- Joins one landing leg to the underside of a drone's hub plate.
- Datum: where the leg's axis meets the plate. The leg leans 23 degrees from upright, towards +x.
- The plate is 3 mm thick, with clearance holes for M4 at (10, 0) and (-3, ±8).
- The leg is a 20 mm tube. Its top end lies 23 down the axis, and it has a 4.2 cross hole at 45, square to the lean.
- The shell has a hole of 33 round the leg's axis, across the edge where its floor, 30 below the plate, turns up into a slanted wall. The hole's rim lies 18 to 32 down the axis; a rubber boot seals the gap.
- Hard landing: 195 N upwards at the foot, 407 down the axis and so 159 to the side.
- Mud, spray and washing.
- 2,000 a year, at four to a drone.

The piece is round about the leg's axis except for one slanted face, so I turn it from 6061-T6 bar and mill the face and its three M4 threads with the work tilted 23 degrees. It is anodised afterwards.

The head is 30 across, which passes the shell's 33 hole and leaves room for the threads. In a hard landing the socket tips about the head's outer edge, 16 mm from the axis. The two inner screws lie 19.3 from that edge and take 195 × 143 / (2 × 19.3) = 0.72 kN each, well within an M4.

Below the head a cone leads down to a cuff of 24, over which the boot can be pushed. The bore is 20.1 and holds 39 mm of the leg. The cross bolt's hole lies square to the lean, on the neutral axis, so it hardly weakens the cuff, which sees about 40 MPa there.

The model, in CadQuery:

```python
"""Leg socket. The origin is where the leg's axis meets the plate; z runs up that axis, so the plate's face is tilted."""

import cadquery as cq

PITCH = {3: 0.5, 4: 0.7, 5: 0.8, 6: 1}
LEAD_IN = 0.5
BOLT_PLAY = 0.2
LEG_SEAT = 20.1
LEG_TILT = 23
LEG_HEAD_D, LEG_HEAD_L, LEG_NECK, LEG_CUFF_D, LEG_CUFF_L, LEG_STOP, LEG_BOLT = 30, 20, 5, 24, 62, 23, 45
LEG_HOLES, LEG_THREAD = [(10, 0), (-3, -8), (-3, 8)], 9


def drilled_depth(d, depth):
    return depth + 2 * PITCH[d]


def tapped(body, plane, points, d, depth):
    """Blind threads down from the points on the plane, with the drill's run-on."""
    body = body.copyWorkplane(plane).pushPoints(points).hole(d, depth)
    return body.copyWorkplane(plane).pushPoints(points).hole(d - PITCH[d], drilled_depth(d, depth))


LEG_SOCKET_OUTSIDE = [(LEG_CUFF_D / 2 - LEAD_IN, -LEG_CUFF_L), (LEG_CUFF_D / 2, LEAD_IN - LEG_CUFF_L), (LEG_CUFF_D / 2, -LEG_HEAD_L - LEG_NECK), (LEG_HEAD_D / 2, -LEG_HEAD_L), (LEG_HEAD_D / 2, LEG_HEAD_D / 4)]
LEG_SOCKET_INSIDE = [(LEG_SEAT / 2, -LEG_STOP), (LEG_SEAT / 2, LEAD_IN - LEG_CUFF_L), (LEG_SEAT / 2 + LEAD_IN, -LEG_CUFF_L)]
LEG_FACE = cq.Workplane("XY").transformed(rotate=(0, LEG_TILT, 0))  # the slanted face that lies against the lower plate

socket = (
    cq.Workplane("XZ")
    .polyline([*LEG_SOCKET_OUTSIDE, (0, LEG_HEAD_D / 4), (0, -LEG_STOP), *LEG_SOCKET_INSIDE])
    .close()
    .revolve(360, (0, 0), (0, 1))
)
above = cq.Workplane(LEG_FACE.plane).rect(2 * LEG_HEAD_D, 2 * LEG_HEAD_D).extrude(LEG_HEAD_D)
socket = socket.cut(above)
socket = tapped(socket, LEG_FACE, LEG_HOLES, 4, LEG_THREAD)

bolt = cq.Workplane("XZ", origin=(0, 0, -LEG_BOLT)).circle((4 + BOLT_PLAY) / 2).extrude(LEG_CUFF_D, both=True)
result = socket.cut(bolt)
```
